By hand, a worker tightens a ring on the screw that holds a stone in a column saw, so that the screw cannot creep. This part is the grip on that ring. The ring is 56 mm across and 20 mm thick; halfway along its thickness a radial M10 hole runs from its outside into the 30 mm bore, where the screw turns. When the stone is clamped far forward, the rim of a 200 mm handwheel comes within 35 mm of the hole's middle plane. Allow 150 N at the end of the grip. Hands and parts are wet. Two per saw make 80 a year.

A straight rod is enough: 10 mm bright C45, cut to 85 mm, with both ends chamfered and one end threaded M10 for 12 mm, of which the last 2 mm are run-out. At 10 mm across it leaves 30 mm to the handwheel's rim for fingers.

It is screwed 10 mm into the ring, where the thread's run-out binds; a longer thread would let the tip reach the screw and jam it. The hole is 13 mm long, so the tip stays 3 mm clear of the screw. The other 75 mm is the grip, and 150 N at its end, 103 mm from the axis, turns the ring with about 15 N·m.

The thread's root is the weak place. Its core is 8.2 mm thick, and 150 N × 75 mm gives about 210 MPa there, which C45 stands and soft mild steel barely would.

Zinc plating keeps it from rusting in the wet.

CAD program (CadQuery, mm):

```python
"""Lock lever."""

import cadquery as cq

LEVER_D = 10
LEVER_L = 85

# a lead-in chamfer on each square outside corner
result = (
    cq.Workplane("XY")
    .circle(LEVER_D / 2)
    .extrude(LEVER_L)
    .faces("<Z or >Z")
    .edges()
    .chamfer(0.5)
)
```
